The upper roller and the rear idler of a robot's track each run on two ball bearings, outboard of a side plate. Something must hold the bearings at their distance while one bolt clamps everything.

- From the plate's outer face to the first bearing's inner ring: 11.5 mm.
- Bearing: bore 4, inner ring 8 across, with a shield that starts just outside it and must not be touched.
- Bolt: M4, straight through.
- Openings in the plate: a round 4.2 hole for the roller's bolt; for the idler's, a slot 4.2 wide, along which it is moved to tighten the track.
- Worst load: 46 N across the idler's middle, 17 mm from the plate.
- 8,000 a year for dry indoor use.

This is a tube in compression that also steadies the bolt against bending. It is 11.5 long and 8 in diameter, as wide as the inner ring allows without touching the shield. Full width gives the bolt the broadest base on the plate; at the idler, the end face reaches 1.6 past each edge of the slot.

The idler's pull makes 46 x 17 = 780 N mm at the plate. Clamped tight by the bolt, a tube of 8 outside and 4.2 inside takes that at 17 MPa of bending, so 6061-T6 is ample and lighter than steel.

It is drilled and parted off round bar, the quickest route for such a plain shape. The outer edges are broken by 0.3 so that no burr there tilts the bearing. The bore's mouths are broken by the same 0.3, because drilling and parting raise a burr there too, and at a sharp mouth it could still stand against the bearing. The mouth at the parted end is countersunk once the piece is off the bar. Between the chamfers, each end face is 1.3 wide.

The part in OpenSCAD (millimetres):

```openscad
// Axle spacer.

$fn = 96;

PLATE = 2;
M4_CLEAR = 4.2;
EDGE_BREAK = 0.3;
HULL_X = 50.5;
TRACK_X = 77.5;
BEARING_WIDTH = 5;
SHIM = 1;
STACK_IN = TRACK_X - (BEARING_WIDTH + SHIM / 2);
SIDE_GAP = 8;
SIDE_OUT = HULL_X + SIDE_GAP + PLATE;
SPACER_D = 8;
AXLE_SPACER = STACK_IN - SIDE_OUT;

module spacer(length) {
    bore = M4_CLEAR / 2;
    outer = SPACER_D / 2;

    // The bore's mouths are broken too
    rotate_extrude()
        polygon([
            [bore + EDGE_BREAK, 0],
            [outer - EDGE_BREAK, 0],
            [outer, EDGE_BREAK],
            [outer, length - EDGE_BREAK],
            [outer - EDGE_BREAK, length],
            [bore + EDGE_BREAK, length],
            [bore, length - EDGE_BREAK],
            [bore, EDGE_BREAK]
        ]);
}

spacer(AXLE_SPACER);
```
